- The first, fastest gear of a servo's reduction: it sits on the motor's shaft and drives a wheel at 5 to 1.
- Shaft: Ø1.5 mm, knurled to Ø1.56 at its end, which lies 4.5 mm above the motor's front face; its tail stands 0.3 mm out behind the motor.
- Wheel: 50 teeth, module 0.3, 20°, shifted in by 0.4 module; axis 9 mm away; 1.2 mm wide, from 2.7 to 3.9 mm above the motor's face; it floats 0.1 mm down and 0.2 mm up from there.
- With the pinion on, the motor is pushed up through a hole of 5 mm.
- Runs up to 33,300 rpm in grease and carries up to 8 mN m.
- The motor's own boss ends 0.8 mm above its face.
- 50,000 a year.

Five to one against 50 teeth fixes the count at 10. So few teeth would be undercut at the root, so I shift them out by 0.4 module, which nearly removes it and matches the wheel's shift. The tip diameter becomes 3.84 mm and passes the 5 mm hole.

The load is small: 8 mN m on a 1.5 mm pitch radius is 5.3 N, or about 40 MPa at the tooth root over 1.2 mm of face. Brass is ample, and C360 bar turns, drills and hobs quickly.

The bore is a plain 1.5 mm, and the shaft's knurl bites into it. That leaves 0.5 mm of metal under the teeth.

The pinion is 2.2 mm long and ends flush with the shaft, so with the shaft's tail on an anvil the press simply stops on the shaft's end. It then overlaps the wheel by 0.4 mm below and 0.6 mm above, which covers the wheel's float.

The model, in CadQuery:

```python
"""Motor pinion. It is pressed on until the ram meets the shaft's end.
Its lower end lies on z = 0, which is 2.3 mm above the motor's front face."""

from math import acos, cos, pi, radians, sin, tan
import cadquery as cq

MODULE, PINION, SHIFT = 0.3, 10, 0.4
PRESSURE_ANGLE, BACKLASH, TOOTH_CHAMFER = 20, 0.015, 0.15  # each tooth is thinner by the backlash
MOTOR_PINION_H = 2.2
MOTOR_SHAFT = 1.5


def tip_d(module, teeth, shift):
    return module * (teeth + 2 + 2 * shift)


def tooth_gaps(module, teeth, shift, height):
    """The gaps between involute teeth, with a tooth on +x."""
    angle, pitch_r = radians(PRESSURE_ANGLE), module * teeth / 2
    base_r, root_r = pitch_r * cos(angle), pitch_r - module * (1.25 - shift)
    end_r = tip_d(module, teeth, shift) / 2 + 0.1 * module
    mid_r = (2 * base_r + end_r) / 3
    thickness = module * (pi / 2 + 2 * shift * tan(angle)) - BACKLASH

    def flank(r, side):
        roll = acos(min(base_r / r, 1))
        half_gap = pi / teeth - thickness / (2 * pitch_r) - (tan(angle) - angle) + (tan(roll) - roll)
        return r * cos(half_gap), side * r * sin(half_gap)

    gap = (
        cq.Workplane("XY")
        .moveTo(*flank(base_r, 1))
        .threePointArc(flank(mid_r, 1), flank(end_r, 1))
        .lineTo(end_r + module, 0)
        .lineTo(*flank(end_r, -1))
        .threePointArc(flank(mid_r, -1), flank(base_r, -1))
        .lineTo(*flank(root_r, -1))
        .lineTo(*flank(root_r, 1))
        .close()
        .extrude(height)
        .val()
    )
    return (
        cq.Workplane("XY")
        .polarArray(0, 180 / teeth, 360, teeth)
        .eachpoint(lambda loc: gap.moved(loc))
    )


def pinion_profile(tip_r, height):
    """Radius and height along the outside of a pinion's blank."""
    c = TOOTH_CHAMFER
    return [(tip_r - c, 0), (tip_r, c), (tip_r, height - c), (tip_r - c, height)]


height = MOTOR_PINION_H
bore = MOTOR_SHAFT
tip_r = tip_d(MODULE, PINION, SHIFT) / 2

gear = (
    cq.Workplane("XZ")
    .polyline([(bore / 2, 0), *pinion_profile(tip_r, height), (bore / 2, height)])
    .close()
    .revolve(360, (0, 0, 0), (0, 1, 0))
    .cut(tooth_gaps(MODULE, PINION, SHIFT, height))
)

result = gear
```
